Spatter and grinding dust must stay out of the dry room that holds two motors in a robot's forearm. The room is closed by a cast cover, and this part seals the joint. Both faces are flat, and the joint is 100 mm wide. Measured along it from the rear end, the room's opening runs from 25 to 284 mm and is 84 mm wide. The cover spans 2 to 290 mm and narrows to about 90 mm at both ends. Ten M4 screws hold it: pairs 46 mm either side of the middle at 60, 122, 186 and 250 mm, and one pair 24 mm either side at 8 mm. The cover is hollow: along its sides its rim is 5.5 mm wide, and widens at each screw to past the edge of the room's opening. Tightened, the faces stand 0.8 mm apart. The cover comes off for service. Plan for 400 a year.

A flat gasket suits two plain milled faces, and neither casting then needs a groove. It is laser-cut from 1 mm NBR sheet, which needs no cutting die at 400 a year. Closed to 0.8 mm, it is squeezed by 20%.

The outline follows the joint: 288 mm long, 99.2 mm wide, and narrower toward both ends as the cover is. The window is 84 mm wide like the room's opening, with 4 mm corners, and runs from 27 to 283 mm.

That leaves a band of 7.6 mm along each side. Between the screws the cover's rim squeezes only the outer 5.1 mm of it; at the screws it squeezes the full width. The 4.2 mm screw holes sit in it with 1.9 mm of rubber toward the room and 1.5 mm outside, so the seal passes each screw on its inner side. The rear band is 25 mm wide and takes the last two screws. The front band is 7 mm wide and has none; the nearest pair is 33 mm behind it, so this is the place to check for leaks.

The model, in FreeCAD:

```python
"""Motor cover gasket."""

import FreeCAD as App
import Part
from FreeCAD import Vector

GASKET_T = 1
SEAM_L = 292
SCALLOPS = (60, 122, 186, 250)


def grid(us, vs):
    return [(u, v) for u in us for v in vs]


def both(half, across=1):
    """A symmetric outline from one half; across names the coordinate that changes its sign."""
    return half + [tuple(-n if k == across else n for k, n in enumerate(c)) for c in half[::-1] if c[across]]


COVER_SPOTS = grid(SCALLOPS, (-46, 46)) + grid([8], (-24, 24))

corners = [Vector(u, v, 0) for u, v in both([(2, 44), (11, 49.6), (258, 49.6), (SEAM_L - 2, 46)])[::-1]]
gasket = Part.Face(Part.makePolygon(corners + corners[:1])).extrude(Vector(0, 0, GASKET_T))

window = Part.makeBox(SEAM_L - 9 - 27, 84, GASKET_T, Vector(27, -42, 0))
window = window.makeFillet(4, [e for e in window.Edges if abs(e.BoundBox.ZLength - GASKET_T) < 0.01])
holes = [Part.makeCylinder(2.1, GASKET_T, Vector(u, v, 0)) for u, v in COVER_SPOTS]
gasket = gasket.cut([window] + holes)

result = gasket
Part.show(result)
```
